Holds the battery in the backpack of a walking robot. The battery must come out with a screwdriver when it is worn.

Datum: the tray's floor and the battery's middle.

- Battery: 150 wide, 66 high, standing 76 mm off the floor; 1.55 kg, in a soft shrink sleeve. Ledges already hold it above and below.
- Four plastic bosses, 8 mm high and 7 mm across, stand at 90 mm either side of the middle and 12 mm above and below it. They take 2.9 mm tapping screws.
- Hold it outward and sideways against three times its weight, 46 N.
- Dry, indoors; 60 a year.

With 46 N to hold and four bosses given, a folded strip is enough. I cut it from 1.5 mm 5052-H32, which bends without cracking, and fold it four times into a hat.

Its crown touches the battery at 76 mm and stops it moving outward. The sides stand 0.5 mm off each end, so the strap drops over the soft sleeve without scraping it. The feet lie on the bosses at 8 mm and run out to 97 mm, 7 mm past the screws.

Both long edges on the battery's side are rounded to 0.5 mm, from foot to foot. Left square as cut, they could wear through the soft sleeve to the cells where the crown presses on it as the robot walks. They are rounded before folding, while they lie on one face of the flat strip.

The strip is 40 mm wide: the screws are 24 mm apart, which leaves 8 mm from each hole's centre to the edge, and the load is spread over the cells. Holes are 3.4 mm, loose enough on a 2.9 mm screw to take up the folds' error.

The model, in CadQuery:

```python
"""Battery strap. The origin lies on the tray's floor, behind the battery's middle; X points off the floor, Y across the battery and Z up it."""

import cadquery as cq

CLEAR = {3: 3.4, 4: 4.5, 5: 5.5, 6: 6.6, 8: 9, 10: 10.5}
BATTERY = (150, 66, 76)
BATTERY_STRAP_SCREW = 90
PACK_BOSS = 8
SHEET_T = 1.5

half, end = BATTERY[0] / 2 + 0.5, BATTERY_STRAP_SCREW + 7
foot_face, top_face = PACK_BOSS + SHEET_T, BATTERY[2] + SHEET_T
inner_radius, outer_radius = SHEET_T, 2 * SHEET_T

# The edge view: along the battery's side of the strip, then back along its outside
strap = (
    cq.Workplane("XY")
    .polyline([
        (PACK_BOSS, -end), (PACK_BOSS, -half), (BATTERY[2], -half),
        (BATTERY[2], half), (PACK_BOSS, half), (PACK_BOSS, end),
        (foot_face, end), (foot_face, half + SHEET_T), (top_face, half + SHEET_T),
        (top_face, -half - SHEET_T), (foot_face, -half - SHEET_T), (foot_face, -end),
    ])
    .close()
    .extrude(20, both=True)
)

# The bends
for side in (1, -1):
    for x, y, radius in [
        (PACK_BOSS, half, outer_radius),
        (foot_face, half + SHEET_T, inner_radius),
        (BATTERY[2], half, inner_radius),
        (top_face, half + SHEET_T, outer_radius),
    ]:
        strap = strap.edges(cq.selectors.NearestToPointSelector((x, side * y, 0))).fillet(radius)

# The long edges on the battery's side, for its soft sleeve; each fillet runs on round the bends from foot to foot
strap = strap.edges(
    cq.selectors.NearestToPointSelector((BATTERY[2], 0, 20))
    + cq.selectors.NearestToPointSelector((BATTERY[2], 0, -20))
).fillet(0.5)

# The screw holes in the feet
holes = (
    cq.Workplane("YZ", origin=(PACK_BOSS, 0, 0))
    .rarray(2 * BATTERY_STRAP_SCREW, 24, 2, 2)
    .circle(CLEAR[3] / 2)
    .extrude(SHEET_T)
)

result = strap.cut(holes)
```
